Inside the box of a robot's hand a small gearmotor turns the gripper through a pinion. This part fixes the motor in the box. Datum: the motor's face, on its axis.

- Box: two parallel walls, 28 mm each side of the axis. M3 screws come through each wall from outside, 3 mm above the datum and 9 mm each side of the axis.
- Motor: 32 across, boss 17 × 2, four M3 threads 8 deep on a 26 circle, at 45° to the walls.
- Pinion: its hub, 13 across, turns from 6.5 mm above the datum upward.
- Tooth force: 870 N peak, 15.5 mm above the datum, square to the walls, either way.
- The motor goes in and out through the box's open side, with this part already on it. A flat cover then closes that side, 16.5 mm from the axis.
- 40 a year.

There are only 6.5 mm between the motor's face and the turning pinion, so the mount is a flat 6 mm plate that bridges the box. It is laser-cut from 6061. It is 55.8 long, 0.2 less than the distance between the walls. A length of 56 would leave no play, and with a laser's ±0.1 mm the plate might not go in; at 55.8 it keeps at least 0.1. The wall screws then draw the walls onto its ends. At 32.6 wide it is hardly wider than the motor and stays 0.2 mm clear of the cover.

The wall screws go into its end faces: two M3 threads in each, 8 deep, centred in the thickness with 1.5 mm of metal on both sides. They stop well short of the motor's screws.

The tooth force acts 12.5 mm above the plate's middle and tips it with 11 N·m. Half of that goes to each wall. Beside the bore 15.5 mm of width is left: 5,500 / 93 mm³ = 59 MPa, well within 6061.

A 17.1 mm hole centres the motor's boss. The four M3 screws are countersunk, flush with the plate.

The model, in FreeCAD:

```python
"""Roll mount."""

import math

import FreeCAD as App
import Part
from FreeCAD import Vector

MOTOR_BOSS = 17
MOTOR_HOLES = 26
HAND_H = 64
HAND_WALL = 4
ROLL_MOUNT_T = 6
PITCH = {2.5: 0.45, 3: 0.5, 4: 0.7, 5: 0.8, 6: 1, 8: 1.25, 10: 1.5, 12: 1.75}
CLEAR = {2.5: 2.9, 3: 3.4, 4: 4.5, 5: 5.5, 6: 6.6, 8: 9, 10: 11}


def polar(r, angle):
    return r * math.cos(math.radians(angle)), r * math.sin(math.radians(angle))


def circle_of(pcd, count, start=0):
    return [polar(pcd / 2, start + 360 * k / count) for k in range(count)]


def tapped(d, depth, at, way):
    """A blind thread, with the tap drill's hole running on below it."""
    pitch = PITCH[d]
    core, end = round(d - pitch, 1) / 2, depth + 2 * pitch
    thread = Part.makeCylinder(d / 2, depth, at, way)
    drill = Part.makeCylinder(core, end - depth, at + way * depth, way)
    tip = Part.makeCone(core, 0, 0.6 * core, at + way * end, way)
    return thread.multiFuse([drill, tip])


def sunk(d, depth, at):
    """The seat of an ISO 10642 screw, and its clearance hole."""
    down = Vector(0, 0, -1)
    seat = 1.12 * d - CLEAR[d] / 2
    head = Part.makeCone(1.12 * d, CLEAR[d] / 2, seat, at, down)
    hole = Part.makeCylinder(CLEAR[d] / 2, depth - seat, at + down * seat, down)
    return head.fuse(hole)


y = HAND_H / 2 - HAND_WALL - 0.1  # short of each wall, so that a laser-cut plate goes in
mount = Part.makeBox(2 * 16.3, 2 * y, ROLL_MOUNT_T, Vector(-16.3, -y, 0))
mount = mount.cut(Part.makeCylinder((MOTOR_BOSS + 0.1) / 2, ROLL_MOUNT_T + 2, Vector(0, 0, -1)))
for px, py in circle_of(MOTOR_HOLES, 4, 45):
    mount = mount.cut(sunk(3, ROLL_MOUNT_T, Vector(px, py, ROLL_MOUNT_T)))
for x in (-9, 9):
    for s in (1, -1):
        mount = mount.cut(tapped(3, 8, Vector(x, s * y, ROLL_MOUNT_T / 2), Vector(0, -s, 0)))

result = mount.removeSplitter()
Part.show(result)
```
